In a boat toilet's pump, a cam can hold the rubber inlet valve shut. This piece passes the cam's push to the rubber. Datum: the flat face that the valve closes on.
- Valve: neoprene flap 2 mm thick, 22 mm square, with a 4.6 mm hole at its centre, over a 15 mm port.
- Cam: acetal, 5 mm wide with a nose of 5 mm radius. It slides across on the side away from the port, passes 3.8 mm from the datum and comes to rest at 3.9 mm.
- The rubber under the push should be squeezed by about 0.6 mm all round the port.
- It moves with the flap at every stroke and must not fall off or be lost in the port.
- Sea water. 10,000 a year.

A narrow cam pressing on bare rubber would push it into the port and leave the edge leaking. So the button has a 19 mm head, which overlaps the 15 mm port by 2 mm all round and presses the rubber on its rim, yet stays inside the 22 mm flap.

The head is 2.5 mm thick. With the cam at rest 3.9 mm from the port's face, 1.4 mm is left for the 2 mm rubber: the 0.6 mm squeeze that is asked for.

A 5 mm neck fills the flap's 4.6 mm hole tightly. It is 1.7 mm long, a little less than the rubber's thickness, so the flap is gripped. Beyond it a tapered barb, 6.2 mm across, snaps through and stands in the port, where there is room. The button is acetal, like the cam. Acetal wears faster on itself than on steel or most other plastics, but this cam is only turned slowly by hand, in water, so the pair is passable. The rubber stretches over the barb. The mould parts along the axis, which frees the barb without a slide.

CAD program (OpenSCAD, mm):

```openscad
// Flap button. It is buttoned into the inlet flap, and spreads the cam's thrust round the port's rim.
// Z = 0 is the head's face under the cam, and Z points to the port. With the valve held shut, the face that it closes on lies at Z = 3.9.

$fn = 96;

SQUEEZED = 1.7;
BUTTON_D = 19;
BUTTON_T = 2.5;
STEM_D = 5;

r = BUTTON_D / 2;
n = STEM_D / 2;
top = BUTTON_T + SQUEEZED;

// What a half section [radius, height] sweeps about the Z axis.
module turned(points) {
    rotate_extrude()
        polygon(points);
}

turned([
    [0, 0],
    [r, 0.1],
    [r, BUTTON_T],
    [n, BUTTON_T + 0.07],
    [n, top],
    [n + 0.6, top + 0.02],
    [n + 0.6, top + 0.5],
    [n - 0.8, top + 2],
    [0, top + 2.05],
]);
```
